The nest supports and locates a block while two screws are driven into it. Datum: x along the block, z from the fixture plate's top.

- Block: x -50 to 145, y -25 to 25, underside at z 40. Three 12 x 50 mm pins locate it, one at its +x end and two along its +y side at x -25 and 135. They stand 30 mm up.
- Clamps push with up to 400 N each at z 61, toward +x and +y. The side clamp's pad reaches from z 11 to 111 and stops at y -25.
- Fixture plate: 8 mm dowels at (-25, 0) and (120, 0), 10 mm high; M8 screws from below at (0, 12) and (100, 12), reaching 15 mm in.
- An upright 6.5 mm sensor at (40, -9) looks at the block.

The bits press down with 290 N. Nests are exchanged between jobs, and dowel spacing made separately varies by 0.1 mm. 20 a year.

Exchange decides the underside. Two round dowel holes would jam at 0.1 mm of error, so one is round and the other is a slot, 8.03 mm wide with 1 mm of room each way along the line between them. Both are 13 mm deep, clear of the 10 mm dowels, and the slot is cut in one set-up with its hole.

The body is 6061 bar, sawn to 205 x 65 x 40 mm, with the holes made on the mill. The near side stops at y -21, because the clamp's pad passes below the nest's top and must meet the block first.

The pins sit 20 mm deep. A 400 N push 21 mm above the top gives about 17 MPa at the mouth of the hole, low for this alloy. The end pin has the thinnest wall, 3 mm. The M8 threads are 18 mm deep. The sensor gets a 6.6 mm through hole and an M4 cross thread for its set screw.

The model, in CadQuery:

```python
"""Nest."""

from math import radians, tan
import cadquery as cq

PITCH = {3: 0.5, 4: 0.7, 5: 0.8, 6: 1, 8: 1.25, 10: 1.5, 12: 1.75, 16: 2}
CORE = {3: 2.5, 4: 3.3, 5: 4.2, 6: 5, 8: 6.8, 10: 8.5, 12: 10.2, 16: 14}
CLEAR = {3: 3.4, 4: 4.5, 5: 5.5, 6: 6.6, 8: 9, 10: 11, 12: 13.5, 16: 17.5}
DOWEL_D = 8
DOWEL_PLAY, DOWEL_ROOM = 0.03, 1  # across, and each way along, the slot for a second dowel, which points at the first
NEST_X, NEST_Y, NEST_H, NEST_SCREWS, NEST_DOWELS = (-45, 160), (-21, 44), 40, [(0, 12), (100, 12)], [(-25, 0), (120, 0)]
NEST_DOWEL_DEPTH = 13  # of the hole and the slot that take the fixture plate's dowels
PART_SENSOR_AT = (40, -9)
PART_SENSOR_SCREW_Z = 20
WORK_X = (-50, 145)
WORK_Y = (-25, 25)
NEST_PIN_D, NEST_PIN_DEPTH = 12, 20
NEST_PINS = [(WORK_X[1] + NEST_PIN_D / 2, 0), *[(x, WORK_Y[1] + NEST_PIN_D / 2) for x in (-25, 135)]]


def drill_blind(d, depth):
    """A drilled hole with its pointed end, from the origin up."""
    return (
        cq.Workplane("XZ")
        .polyline([(0, 0), (d / 2, 0), (d / 2, depth), (0, depth + d / 2 / tan(radians(59)))])
        .close()
        .revolve(360, (0, 0, 0), (0, 1, 0))
    )


def tap_blind(m, depth):
    """Thread of that depth in a hole that is drilled three pitches deeper."""
    return drill_blind(CORE[m], depth + 3 * PITCH[m]).union(cq.Workplane("XY").circle(m / 2).extrude(depth))


nest = (
    cq.Workplane("XY")
    .box(NEST_X[1] - NEST_X[0], NEST_Y[1] - NEST_Y[0], NEST_H, centered=False)
    .translate((NEST_X[0], NEST_Y[0], 0))
)

screw_hole = tap_blind(8, 18)
for x, y in NEST_SCREWS:
    nest = nest.cut(screw_hole.translate((x, y, 0)))

pin_hole = drill_blind(NEST_PIN_D, NEST_PIN_DEPTH + 3).rotate((0, 0, 0), (1, 0, 0), 180)
for x, y in NEST_PINS:
    nest = nest.cut(pin_hole.translate((x, y, NEST_H)))

dowel_hole = drill_blind(DOWEL_D, NEST_DOWEL_DEPTH).translate((*NEST_DOWELS[0], 0))
dowel_slot = (
    cq.Workplane("XY")
    .center(*NEST_DOWELS[1])
    .slot2D(2 * DOWEL_ROOM + DOWEL_D + DOWEL_PLAY, DOWEL_D + DOWEL_PLAY)
    .extrude(NEST_DOWEL_DEPTH)
)
nest = nest.cut(dowel_hole).cut(dowel_slot)

sensor_hole = cq.Workplane("XY").center(*PART_SENSOR_AT).circle(CLEAR[6] / 2).extrude(NEST_H)
sensor_screw = cq.Workplane("XZ", origin=(*PART_SENSOR_AT, PART_SENSOR_SCREW_Z)).circle(4 / 2).extrude(NEST_H)
nest = nest.cut(sensor_hole).cut(sensor_screw)

result = nest
```
